- Purpose: hold a circuit board and two encoder read heads above the brake in a small robot joint, away from the brake's magnetic field.
- Datum: the brake's top face, z = 0. The brake is 70 mm across with a 39 mm bore, which centres this piece.
- Four M2.5 × 25 screws on a 65 mm circle, at 45°, 135°, 225° and 320°, pass through into the motor below and hold the stack. Their heads bear at z = 4.
- A 34 mm encoder ring turns on the axis, its top at z = 3.5.
- Read heads: underside at z = 4, on the x axis; each has two M2 × 5 screws at x = ±22, y = ±5.5, through ears 2 mm thick.
- Board: underside at z = 8.5, held by M3 studs on a 62 mm circle at 30°, 150° and 270°. The studs reach 4.4 mm below it.
- Load: its own parts and vibration.
- Make 1,800 a year.

The read heads need a flat, non-magnetic seat at a true height, so this is a disc milled from 6061, 70 mm across and 4 mm thick. That thickness sets the 0.5 mm gap between the 34 mm ring and its head.

A collar 38.96 mm across and 1.5 mm long drops into the brake's bore and centres the disc. The 36 mm hole clears the turning ring by 1 mm all round.

Three bosses, 7 mm across and 4.5 mm high, lift the board. The M2.5 heads then clear it by 2 mm, and the read heads' screws, 4 mm high with their ears, by 0.5. The bosses are drilled right through for the studs' M3 threads. The M2 threads also run through the disc, so no blind hole needs tapping. The uneven 320° hole lets the carrier fit one way only, which keeps the heads and board in line.

The model, in FreeCAD:

```python
"""Wrist board carrier. The brake's top face, z = 0 in the brief, lies at z = 92 here."""

import math

import FreeCAD as App
import Part
from FreeCAD import Vector

FIT = 0.04  # play of pilots and bonded seats, taken off the shaft
CLEAR = {2: 2.4, 2.5: 2.9, 3: 3.4, 4: 4.5, 5: 5.5, 6: 6.6, 8: 9, 12: 13.5}
ARM, WRIST = SIZES = 0, 1
ROLLER_WIDTH = (16, 12)
ROLLER_RECESS = (3, 1.5)
GEAR_LENGTH = (44, 33.5)
CORD_ROOM = 1.2
SHAFT_SEAL_WIDTH = 4
SEAL_LIP = 0.8
STACK = (36, 10)
MAGNET_OVERHANG = 1
CAN = (98, 70)
BEARING_WIDTH = 7
BEARING_LIP, BEARING_PLAY, BEARING_PROUD, WAVE_SPRING, ROTOR_COLLAR = 1.3, 0.1, 2, 0.8, (3, 2)
BRAKE_LENGTH = (17, 13)
BRAKE_BORE = (58, 39)
BRAKE_SCREW = (3, 2.5)
BRAKE_CIRCLE = (91.5, 65)
BRAKE_SCREW_TURNS = (45, 135, 225, 320)
MOTOR_RING = (52, 34)
READER_AT = (32, 22)
READER_SCREWS = 11
CARRIER, CARRIER_PILOT, CARRIER_BOSS, CARRIER_BOSS_LENGTH = 4, 1.5, 7, 4.5
POST = 3
POST_CIRCLE = (88, 62)
POST_START = 30


def both(level):
    return tuple(level(j) for j in SIZES)


Z_CUP = both(lambda j: ROLLER_WIDTH[j] - ROLLER_RECESS[j])
Z_CAN = both(lambda j: Z_CUP[j] + GEAR_LENGTH[j])
Z_SEAL = both(lambda j: Z_CAN[j] + CORD_ROOM)
Z_SPRING = both(lambda j: Z_SEAL[j] + SHAFT_SEAL_WIDTH + SEAL_LIP)
Z_FRONT_BEARING = both(lambda j: Z_SPRING[j] + WAVE_SPRING)
Z_ROTOR = both(lambda j: Z_FRONT_BEARING[j] + BEARING_WIDTH + ROTOR_COLLAR[j])
Z_STACK = both(lambda j: Z_ROTOR[j] + MAGNET_OVERHANG)
Z_ROTOR_END = both(lambda j: Z_STACK[j] + STACK[j] + MAGNET_OVERHANG)
Z_REAR_BEARING = both(lambda j: Z_ROTOR_END[j] + 0.8 + BEARING_LIP + BEARING_PLAY)
Z_HUB = both(lambda j: Z_REAR_BEARING[j] + BEARING_WIDTH)
Z_BRAKE = both(lambda j: Z_HUB[j] - BEARING_PROUD)
Z_CARRIER = both(lambda j: Z_BRAKE[j] + BRAKE_LENGTH[j])
Z_READER = both(lambda j: Z_CARRIER[j] + CARRIER)
Z_BOARD = both(lambda j: Z_READER[j] + CARRIER_BOSS_LENGTH)
DOWN = Vector(0, 0, -1)


def sin(angle):
    return math.sin(math.radians(angle))


def cos(angle):
    return math.cos(math.radians(angle))


def on_circle(diameter, turn, z):
    return Vector(diameter / 2 * cos(turn), diameter / 2 * sin(turn), z)


def circle_of(count, diameter, z, start=0):
    """Places round a bolt circle."""
    return [on_circle(diameter, start + k * 360 / count, z) for k in range(count)]


def brake_screws(j, z):
    return [on_circle(BRAKE_CIRCLE[j], turn, z) for turn in BRAKE_SCREW_TURNS]


def reader_screws(j, z):
    return [Vector(end * READER_AT[j], side * READER_SCREWS / 2, z) for end in (1, -1) for side in (-1, 1)]


j = WRIST

bore = MOTOR_RING[j] + 2
posts = circle_of(3, POST_CIRCLE[j], Z_BOARD[j], POST_START)

carrier = Part.makeCylinder(CAN[j] / 2, CARRIER, Vector(0, 0, Z_CARRIER[j]))
pilot = Part.makeCylinder((BRAKE_BORE[j] - FIT) / 2, CARRIER_PILOT, Vector(0, 0, Z_CARRIER[j] - CARRIER_PILOT))
bosses = [Part.makeCylinder(CARRIER_BOSS / 2, CARRIER_BOSS_LENGTH, place, DOWN) for place in posts]
carrier = carrier.fuse([pilot] + bosses).removeSplitter()

holes = [Part.makeCylinder(bore / 2, CARRIER + CARRIER_PILOT + 2, Vector(0, 0, Z_CARRIER[j] - CARRIER_PILOT - 1))]
holes += [Part.makeCylinder(POST / 2, CARRIER_BOSS_LENGTH + CARRIER, place, DOWN) for place in posts]
for places, diameter in (brake_screws(j, Z_READER[j]), CLEAR[BRAKE_SCREW[j]]), (reader_screws(j, Z_READER[j]), 2):
    holes += [Part.makeCylinder(diameter / 2, CARRIER, place, DOWN) for place in places]
carrier = carrier.cut(holes).removeSplitter()

result = carrier
Part.show(result)
```
